A phone controls our small bird at 2.4 GHz, and the radio needs an antenna that stands clear of the motors and the battery.

The circuit board stands upright in the body and is 0.4 mm thick. It has one plated hole of 0.6 mm for the antenna, soldered on the front. From the board's back face, the opening in the bird's back leaves 1.8 mm of room. Beyond that opening nothing limits the height.

People will pick the bird up by it and bump it into things, and it should come back straight. It is visible, so it should be dark. It must weigh next to nothing. Yearly need: 30,000.

The simplest light antenna is a quarter-wave whip. At 2.44 GHz a quarter wave is 300 / 2.44 / 4 = 30.7 mm, and that is the length of wire from the board's back face to the tip.

It is one piece of 0.5 mm phosphor bronze wire, which solders well and springs back after a knock. The wire enters the 0.6 mm hole from behind and stands 0.7 mm out of the front for the solder. Behind the board it turns upward on a 0.75 mm radius. Its far side is then 1.1 mm from the board, inside the 1.8 mm of room.

One bend is all it needs, so a wire bender gives the wire its whole shape. Black paint hides it against the bird.

The tip stands up from the bird's back, where a bare cut end, 0.5 mm across, can hurt an eye. So it carries a round bead of black epoxy, 2 mm across, which spreads a poke over 16 times the area. The wire ends in the middle of the bead, under 1 mm of epoxy. The bead is a drop that sets on the bare wire before painting, and it weighs about 5 mg.

The model, in build123d:

```python
"""Antenna. A quarter wave for 2.4 GHz; its foot stands in the board along z, the whip rises along y."""

from build123d import *

ANTENNA_AT = (7.3, 1.6)
ANTENNA_D = 0.5
ANTENNA_TOP = 31.8
ANTENNA_FOOT = 1.1
ANTENNA_BEND = 0.75
ANTENNA_BEAD_D = 2  # black epoxy, blunts the tip

with BuildPart() as part:
    with BuildLine():
        FilletPolyline((0, 0, ANTENNA_FOOT), (0, 0, -ANTENNA_BEND - 0.1), (0, ANTENNA_TOP - ANTENNA_AT[1], -ANTENNA_BEND - 0.1), radius=ANTENNA_BEND)
    with BuildSketch(Plane.XY.offset(ANTENNA_FOOT)):
        Circle(ANTENNA_D / 2)
    sweep()
    with Locations((0, ANTENNA_TOP - ANTENNA_AT[1], -ANTENNA_BEND - 0.1)):  # the wire ends in the middle of the bead
        Sphere(ANTENNA_BEAD_D / 2)

result = part.part
```
